Wires in a robot joint turn with the arm, and this piece anchors them so that no twist reaches the plugs on the circuit board. Its datum is an M2 screw hole on top of the 1.6 mm board: the joint's axis lies at y = −9.5 mm and x = −14.7, −21.5 or −26.9 mm, depending on joint size, and there the wires enter a tube whose mouth is 9.3 mm above the board. A second bundle leaves through a notch in the board's edge, whose inner corner is at x = 7.8, y = −3.5 mm with 1.7 mm radius. Bundles are up to 4.2 mm thick and are held by cable ties; the screw's head is 3.8 mm across. One design should serve all three joint sizes, at 15,000 a year.

Two bundles need two anchors but only one screw is free, so one small moulding does both jobs. Glass-filled nylon is stiff enough for the thin arms, and 15,000 a year pays for the mould.

A hollow leg stands on the board. The screw goes down inside it and clamps a 2 mm floor, which keeps the screw short. The deck is 16.5 mm up, so wires tied to its tongue pass over the tube's mouth and turn down into it. The tongue points at 207°, between the directions to the axis in the smallest and largest joints, and its 5.4 mm wide end stops the tie from slipping off.

The other arm ends in an upright bar for the second bundle. The bar's foot stands in the notch's corner with 0.2 mm of play, so the piece cannot turn about its single screw.

Leg and bar widen by 1° a side toward the deck's top, where the mould parts; a pin forms the leg's hollow.

CAD program (build123d, mm):

```python
"""Wire bridge. The wires to the cable tube are tied to its tongue, those that leave through the board's notch to its bar, whose end stands in a corner of that notch."""

import math
from build123d import *

DRAFT = 1
BRIDGE_H = 16.5
BRIDGE_T = 2
BRIDGE_W = 3
BRIDGE_LEG_R = 3.1
TONGUE_ANGLE, TONGUE_LENGTH, TIE_BAR, TIE_BAR_R = 207, 9.5, (9.5, -5.2), 1.5  # where its two cable ties go
BOARD_T = 1.6
CLEARANCE = {2: 2.2, 2.5: 2.9, 3: 3.4, 4: 4.3, 6: 6.6}


def tan(degrees):
    return math.tan(math.radians(degrees))


def polar(r, angle, z=0):
    """A place at that radius and angle, with its x pointing outward."""
    return Rot(0, 0, angle) * Pos(r, 0, z)


def section(*corners, rounds=()):
    """Half section to revolve about z. A corner is (r, z) or (r, z, chamfer); rounds are (corner's index, radius)."""
    with BuildSketch(Plane.XZ) as sketch:
        Polygon(*[c[:2] for c in corners], align=None)
        for c in corners:
            if len(c) == 3:
                chamfer(sketch.vertices().sort_by_distance((*c[:2], 0))[0], c[2])
        for k, radius in rounds:
            fillet(sketch.vertices().sort_by_distance((*corners[k], 0))[0], radius)
    return sketch.sketch


def bridge_leg(inset, z):
    return section((0, z), *((BRIDGE_LEG_R - inset + high * tan(DRAFT), high) for high in (z, BRIDGE_H)), (0, BRIDGE_H))


bar_r, knee = TIE_BAR_R + (BRIDGE_H + BOARD_T) * tan(DRAFT), (TIE_BAR[0] - 2, 0)
with BuildPart() as bridge:
    with BuildSketch(Plane.XY.offset(BRIDGE_H)):
        SlotCenterPoint((knee[0] / 2, 0), knee, BRIDGE_W)
        SlotCenterPoint((Vector(knee) + Vector(TIE_BAR)) / 2, knee, BRIDGE_W)
        with Locations(polar(TONGUE_LENGTH, TONGUE_ANGLE)):
            Rectangle(TONGUE_LENGTH, BRIDGE_W, align=(Align.MAX, Align.CENTER))
            RectangleRounded(1.5, BRIDGE_W + 2.4, 0.5, align=(Align.MAX, Align.CENTER))
    extrude(amount=-BRIDGE_T)
    revolve(bridge_leg(0, 0))
    with Locations((*TIE_BAR, -BOARD_T)):
        Cone(TIE_BAR_R, bar_r, BRIDGE_H + BOARD_T, align=(Align.CENTER, Align.CENTER, Align.MIN))
    revolve(bridge_leg(1.1, BRIDGE_T), mode=Mode.SUBTRACT)
    Hole(CLEARANCE[2] / 2)

result = bridge.part
```
